Design the front cover of a water jacket on a small brass pressure vessel. It closes the water recesses in the vessel's end face and carries a splinter guard.

Measured from the vessel's axis and front face:
- The face is 114 mm across. Recesses lie between 35 and 53 mm radius. A gasket, 1.5 mm thick when squeezed, goes between.
- Four tapped M6 holes sit on 49 mm radius at 45°, 135°, 225° and 315°. The countersunk screws have 11 mm heads on thin conical nylon seals.
- A 50 mm window ring on the axis projects 7 mm from the face and must unscrew with the cover in place.
- The guard is 12.7 mm thick, on 2 mm spacers, held by four M2.5 × 20 screws at 31.5 mm radius, at 0°, 90°, 180° and 270°. The screws must not touch the gasket.

Water reaches 2 bar and 40 °C. The cover holds no gas pressure. Yearly need: 120.

If water spread under the whole cover at 2 bar it would push with 0.2 × 8,160 mm² = 1.6 kN, or 0.4 kN per M6 screw. Strength is not the issue; thread depth is. The guard's screws reach 20 − 12.7 − 2 = 5.3 mm into the plate. A thickness of 6 mm gives them just over two diameters of thread and keeps their tips 0.7 mm short of the gasket.

The same thickness leaves a 3.3 mm land under the 12 mm countersinks, which are wide enough for the heads on their nylon seals. The 51 mm opening clears the window ring by 0.5 mm all round, so the ring comes out without draining the jacket.

The blank is laser cut from brass sheet, then turned on its edges, drilled, tapped and plated. Brass matches the vessel, so the two do not corrode against each other in the wet joint.

The model, in OpenSCAD:

```openscad
// Front plate. z = 0 is its rear face, which lies on the squeezed gasket
// 1.5 mm in front of the vessel's face; z points away from the vessel.

$fn = 192;

M2_5_D = 2.5;
EDGE = 0.5;
VESSEL_D = 114;
BOLT_R = 49;
PLATE_T = 6;
FRONT_BORE = 51;
SCREW_ANGLES = [45 : 90 : 315];
SINK_D = 12;
SCREW_HOLE = 6.6;
SHIELD_SCREW_R = 31.5;
SHIELD_ANGLES = [0 : 90 : 270];
eps = 0.01;

function polar(r, angle) = [r * cos(angle), r * sin(angle)];

// A cylinder with both edges chamfered.
module barrel(d, z0, z1, edge = EDGE) {
    rotate_extrude()
        polygon([
            [0, z0],
            [d / 2 - edge, z0],
            [d / 2, z0 + edge],
            [d / 2, z1 - edge],
            [d / 2 - edge, z1],
            [0, z1]
        ]);
}

module hole(d) {
    translate([0, 0, -eps])
        cylinder(h = PLATE_T + 2 * eps, d = d);
}

// A through hole with a 90 degree countersink in the top face.
module countersunk_hole(d, sink_d) {
    depth = (sink_d - d) / 2;
    hole(d);
    translate([0, 0, PLATE_T - depth])
        cylinder(h = depth + eps, r1 = d / 2, r2 = sink_d / 2 + eps);
}

SCREWS = [for (a = SCREW_ANGLES) polar(BOLT_R, a)];
SHIELD_SCREWS = [for (a = SHIELD_ANGLES) polar(SHIELD_SCREW_R, a)];

module plate() {
    difference() {
        barrel(VESSEL_D, 0, PLATE_T);
        hole(FRONT_BORE);
        for (place = SCREWS)
            translate(place) countersunk_hole(SCREW_HOLE, SINK_D);
        for (place = SHIELD_SCREWS)
            translate(place) hole(M2_5_D);
    }
}

plate();
```
